- Pivot between two flat levers in a switch mechanism that a spring throws through 45° in about 15 ms.
- Fixed lever: hardened steel, 5 mm thick, with a ground 7 mm hole. The pin must not turn in it.
- Moving lever: 5 mm thick, 0.5 mm away from the first, with a bronze bush of 8 mm bore and 5 mm length or, in a quarter of the places, a slot 8.1 mm wide.
- The pin must also keep the moving lever on.
- Room: another part turns 0.5 mm from the fixed lever's far face, so nothing may stand out there. On the moving lever's side there are 9 mm from the fixed lever's face.
- Worst load: a 38 N m spring (estimate, to be tested) puts 38 / 0.048 ≈ 790 N on the end of a beam. Its middle joint then bears 790 × 259 / 114 ≈ 1,800 N.
- Greased, indoors, 1,000 operations.
- Quantity: 14,400 a year.

Only one side has room, so the pin is held in one lever and overhangs into the other. Its seat is 7.03 mm, a press fit in the 7 mm hole, and 5 mm long, so it ends flush.

The running part is 7.94 mm, 0.06 mm under the bush. Being larger than the seat, it forms a step that stops the pin at the right depth. It is 5.7 mm long: 0.5 mm of gap, 5 mm of bush and 0.2 mm of play. A 12 mm head, 1.8 mm thick, keeps the lever on without a clip, and the whole overhang is 7.5 mm of the 9 mm.

The load acts 3 mm from the seat: 1,800 × 3 = 5.4 N m on 34 mm³, or about 158 MPa. Tipping presses the seat's edges with 1,800 × 5.5 / 29 ≈ 340 MPa. Soft steel would bruise there, so the pin is of 42CrMo4, turned from bar, nitrided and ground on its seats.

The model, in FreeCAD:

```python
"""Link pin."""

import FreeCAD as App
import Part
from FreeCAD import Vector

DISC_T = 5
PLAY = 0.5


def turned(profile):
    """Revolves (radius, z) points about z."""
    points = [Vector(r, 0, z) for r, z in profile]
    face = Part.Face(Part.makePolygon(points + points[:1]))
    return face.revolve(Vector(0, 0, 0), Vector(0, 0, 1), 360)


PIVOT_SEAT = 7
PIVOT_D = 7.94
seat = PIVOT_SEAT
seat_long = DISC_T
d = PIVOT_D
long = DISC_T + PLAY + 0.2
head = 12
oversize = 0.03
lead = 0.4

top = long + 1.8
seat_r = (seat + oversize) / 2

pin = turned([
    (0, top),
    (head / 2 - lead, top),
    (head / 2, top - lead),
    (head / 2, long),
    (d / 2, long),
    (d / 2, 0),
    (seat_r, 0),
    (seat_r, -seat_long + lead),
    (seat_r - lead, -seat_long),
    (0, -seat_long),
])

result = pin
Part.show(result)
```
